Two of these rails cross the beam of a fabric gripper, and each carries two needle heads, so 800 are made a year. From the rail's centre, the beam reaches 45 mm to each side along the rail and has four M6 threads at (±17, ±28). Each head weighs 0.25 kg, is 46 mm wide along the rail and has two M5 threads, 14 mm deep, at x = ±17. It must be movable to any place between 75 and 225 mm from the centre, and be clamped from the beam's side. Swinging the gripper at full speed pulls on a head with about 5 N.

Loads of a few newtons leave the screws and the heads' travel to set the sizes. The rail is flat 6061 bar, 60 × 20 mm, sawn to 500 mm, so that a head at 225 mm still lies fully on it.

Two 5.5 mm slots on each side of the beam guide a head's screws. They don't keep it square: the screws stand 34 mm apart across the rail, and their 0.5 mm of play lets a loose head turn by about 10° each way. So each head is set with a square against the rail's edge before it is clamped. On the beam's side the slots widen to 9.5 mm for 6 mm of depth, which sinks the screw heads. That leaves 14 mm to clamp, and an M5 × 25 screw then finds 11 mm of thread.

The slots begin beyond the beam's edge, so a key reaches every screw. The four M6 screws enter from the other face, in counterbores 7 mm deep that lie between the heads.

CAD program (CadQuery, mm):

```python
"""Tool rail."""

import cadquery as cq

CLEARANCE = {3: 3.4, 4: 4.5, 5: 5.5, 6: 6.6, 8: 9, 10: 11, 12: 13.5, 14: 15.5, 16: 17.5}
COUNTERBORE = {3: 6.5, 4: 8, 5: 9.5, 6: 11, 8: 15, 10: 18}


def corners(x, y):
    return [(x, y), (-x, y), (-x, -y), (x, -y)]


RAIL_L = 500
RAIL_W = 60
RAIL_T = 20
SLOT_X, SLOT_Y0, SLOT_Y1 = 17, 75, 225
RAIL_HOLES = corners(17, 28)
SLOT_PLACES = corners(SLOT_X, (SLOT_Y0 + SLOT_Y1) / 2)

rail = cq.Workplane("XY").box(RAIL_W, RAIL_L, RAIL_T, centered=(True, True, False))

for w, depth in ((9.5, 6), (5.5, RAIL_T)):
    slots = (
        cq.Workplane("XY")
        .pushPoints(SLOT_PLACES)
        .slot2D(SLOT_Y1 - SLOT_Y0 + w, w, 90)
        .extrude(depth)
    )
    rail = rail.cut(slots)

rail = (
    rail.faces(">Z")
    .workplane(origin=(0, 0, RAIL_T))
    .pushPoints(RAIL_HOLES)
    .cboreHole(CLEARANCE[6], COUNTERBORE[6], 7)
)

result = rail
```
